Two refrigerant pipes cross the partition between the weather side and the cabinet side of an air conditioner. They slide in sideways through an open slot, which must then be shut.

Datum: the inner face of the case's side, and the slot's mid-height.

- The slot runs 30 mm in from the side and is 30 mm high, in flat 0.8 mm steel.
- The suction pipe, 10 mm across, passes 14.7 mm in and 5.1 mm below mid-height. The capillary, 2.6 mm across, passes 24.5 mm in and 5.1 mm above.
- The partition's edge flange is cut away for 46 mm of height, centred on the slot. The coil's end plate begins 45.7 mm in.
- A bead of sealant will later close the last 1 mm beside the case's side.
- The pipes are brazed before this part goes on, and they tremble with the compressor.
- Pressure across it is up to 300 Pa, with splashing water and -40 to 55 °C.
- 4,000 are needed yearly.

The seal goes on after brazing, when neither pipe has a free end. It must therefore be soft enough to slit from the edge, open and close round them. I die-cut it from 3 mm EPDM rubber, which stands weather and cold and gives with the trembling pipes. The pressure is harmless: 300 Pa on 30 x 30 mm is 0.27 N.

At 38 x 46 mm it laps the slot by 8 mm above and below and by nearly 9 mm at the closed end, which gives room for adhesive. The 46 mm height just fills the gap in the partition's flange, so the pad lies flat. It stops 0.8 mm from the case's side, where the sealant takes over, and stays well clear of the coil's end plate.

Both holes are 0.5 mm smaller than their pipes, 9.5 and 2.1 mm, so the rubber grips them. About 8 mm of rubber remains between the two holes.

The slit isn't drawn: the fitter cuts it from the edge beside the case's side, through the larger hole to the smaller. It crosses the open slot with no steel behind it, and the suction pipe, 0.5 mm thicker than its hole, pushes its lips apart. The pad alone therefore doesn't keep splashes out there. I ask the sealant's designer to carry the bead on along the whole slit, from the case's side to the capillary and close against both pipes, 6 mm wide and 3 mm high. Each pipe's girth exceeds its hole's by 1.6 mm, so the lips part by no more than that, and the bead laps each of them by over 2 mm. Along the slit, and along the pad's 46 mm edge beside the case's side, it should be butyl, which sticks to EPDM and stays soft; polyurethane hardly holds on this rubber. The model doesn't have this longer bead yet.

CAD program (FreeCAD, mm):

```python
"""Pipe seal.

The origin is the middle of the face that is glued to the partition: at the slot's mid-height,
19.8 mm in from the inner face of the case's side. x points to that side, y up, and z away from the steel, into the cabinet's side.
"""

import math
import FreeCAD as App
import Part
from FreeCAD import Vector

WIDTH = 450
T = 0.8
REAR_PLAY = 0.7  # play on each side of the case, within the overall width
CASE_W = WIDTH - 2 * (T + REAR_PLAY)  # over the two sides
SIDE = CASE_W / 2
PIPE_SEAL = (38, 46, 3)
TUBE_PITCH = 25
ROW_PITCH = TUBE_PITCH * math.sin(math.radians(60))
EVAPORATOR_Z, EVAPORATOR_TUBES, EVAPORATOR_LEAN = 133, 7, 6  # height of the coil's foot, tubes in each row, lean in degrees
COMPRESSOR_X = 90
ACCUMULATOR_OUT = 78
SUCTION = 10
SUCTION_R = 20
CAPILLARY = 2.6
CAPILLARY_PITCH = 3
CAPILLARY_TURNS = 3.25
SUCTION_X = COMPRESSOR_X + ACCUMULATOR_OUT + 2 * SUCTION_R


def tubes(count, from_top):
    """A coil's tubes in the order in which the refrigerant passes them, against the air."""
    front = [(-ROW_PITCH / 2, (k + 0.75) * TUBE_PITCH) for k in reversed(range(count))]
    back = [(ROW_PITCH / 2, (k + 0.25) * TUBE_PITCH) for k in range(count)]
    return front + back if from_top else back + front


EVAPORATOR_RUN = tubes(EVAPORATOR_TUBES, True)
LEAN = math.radians(EVAPORATOR_LEAN)
EVAPORATOR_IN_Z, EVAPORATOR_OUT_Z = (EVAPORATOR_Z + y * math.sin(LEAN) + z * math.cos(LEAN)
                                     for y, z in (EVAPORATOR_RUN[0], EVAPORATOR_RUN[-1]))
PASSAGE_Z = (EVAPORATOR_IN_Z + EVAPORATOR_OUT_Z) / 2
PASSAGE = Vector(SIDE - 2 * T - PIPE_SEAL[0] / 2, PASSAGE_Z, 0)  # x and height in the product
CAPILLARY_X = SUCTION_X - CAPILLARY_PITCH * CAPILLARY_TURNS


def pierce(piece, origin, places, d, reach=4):
    """Holes at places of the product, in the piece whose origin is given."""
    for place in places:
        piece = piece.cut(Part.makeCylinder(d / 2, 2 * reach, place - origin - Vector(0, 0, reach)))
    return piece


def pad(length, width, t, radius=1):
    box = Part.makeBox(length, width, t, Vector(-length / 2, -width / 2, 0))
    corners = [e for e in box.Edges if e.BoundBox.ZLength > t / 2]
    return box.makeFillet(radius, corners)


seal = pad(*PIPE_SEAL)
seal = pierce(seal, PASSAGE, [Vector(SUCTION_X, EVAPORATOR_OUT_Z, 0)], SUCTION - 0.5)
seal = pierce(seal, PASSAGE, [Vector(CAPILLARY_X, EVAPORATOR_IN_Z, 0)], CAPILLARY - 0.5)

result = seal
Part.show(result)
```
